In the volume counter of a hand pipette, this part moves a number wheel on by one digit, 36°, each time the wheel below it completes a turn, and holds it still in between. It runs on a 1.5 mm steel pin, 9.8 mm from the wheels' axis; measured up from the top edge of the lower wheel's 15 mm drum, that wheel has two teeth 18° apart from 0 to 1.1 mm, with a notch between them in the drum's last 1.2 mm, and the upper wheel has 20 teeth from 1.2 to 2.3 mm, where its own 15 mm drum begins, all of module 0.7. Two of these parts, 5.9 mm apart, share the pin in a slot from 1.0 mm below that edge to 11.0 mm above it; the dial can put 63 N mm on the lower wheel, the counter is steamed at 121 °C, and 8,000 are needed a year.

Two teeth pass once a turn, and the upper wheel must move two of its 20. Eight teeth of module 0.7 suit the centre distance, 7 + 2.8 = 9.8 mm, and make each carry a quarter turn.

Four teeth are 2.9 mm long and reach 0.9 mm down beside the lower drum. Between carries two of them straddle it with about 0.07 mm to spare, so the pinion cannot turn; the notch lets one through. The other four start 1.2 mm higher. Between carries one of them points straight at the drum, and at full length it would run into it. All eight end 0.3 mm short of the upper drum.

A plain hub brings the length to 5.87 mm, which spaces the two pinions on their pin. The bore is 1.64 mm.

The part is injection moulded in PEEK, which bears the steam. If the whole dial torque falls on one short tooth, 63 / 7 = 9 N at its tip gives 9 x 1.6 / (1.7 x 0.94² / 6) = 57 MPa; PEEK yields near 95 MPa.

The part in CadQuery (millimetres):

```python
"""Carry pinion. X runs up the pin from the long teeth's lower end, 0.9 mm below the lower drum's top edge; the wheels' axis lies toward +Z."""

import cadquery as cq

WHEEL_PITCH = 5.9
AXLE_D = 1.5
PINION_TOOTH = ((1.4, 0.3), (2.8, 0.48), (3.45, 0.2))
HUB_L = WHEEL_PITCH - 0.03
CARRY_NOTCH_L = 1.2
LONG_TOOTH_L = 2.9


def across(x):
    """The plane square to the pin's axis at x; its own x and y are Y and Z."""
    return cq.Workplane("YZ", origin=(x, 0, 0))


def teeth(shape, hub, angles, x0, x1):
    """A hub with teeth at angles that count from -Z."""
    root, flank, tip = shape
    tooth = (
        across(x0)
        .moveTo(*root)
        .threePointArc(flank, tip)
        .lineTo(tip[0], -tip[1])
        .threePointArc((flank[0], -flank[1]), (root[0], -root[1]))
        .close()
        .extrude(x1 - x0)
    )
    body = across(x0).circle(hub).extrude(x1 - x0)
    for angle in angles:
        body = body.union(tooth.rotate((0, 0, 0), (1, 0, 0), angle - 90))
    return body


# the four long teeth ride on the drum between carries
pinion = teeth(PINION_TOOTH, 1.6, range(45, 360, 90), 0, LONG_TOOTH_L)
pinion = pinion.union(teeth(PINION_TOOTH, 1.85, range(0, 360, 90), CARRY_NOTCH_L, LONG_TOOTH_L))
hub = (
    cq.Workplane("XY")
    .polyline([(0, 0), (0, 1.6), (LONG_TOOTH_L, 1.6), (HUB_L, 1.56), (HUB_L, 0)])
    .close()
    .revolve(360, (0, 0, 0), (1, 0, 0))
)
bore = across(0).circle(AXLE_D / 2 + 0.07).extrude(WHEEL_PITCH)

result = pinion.union(hub).cut(bore)
```
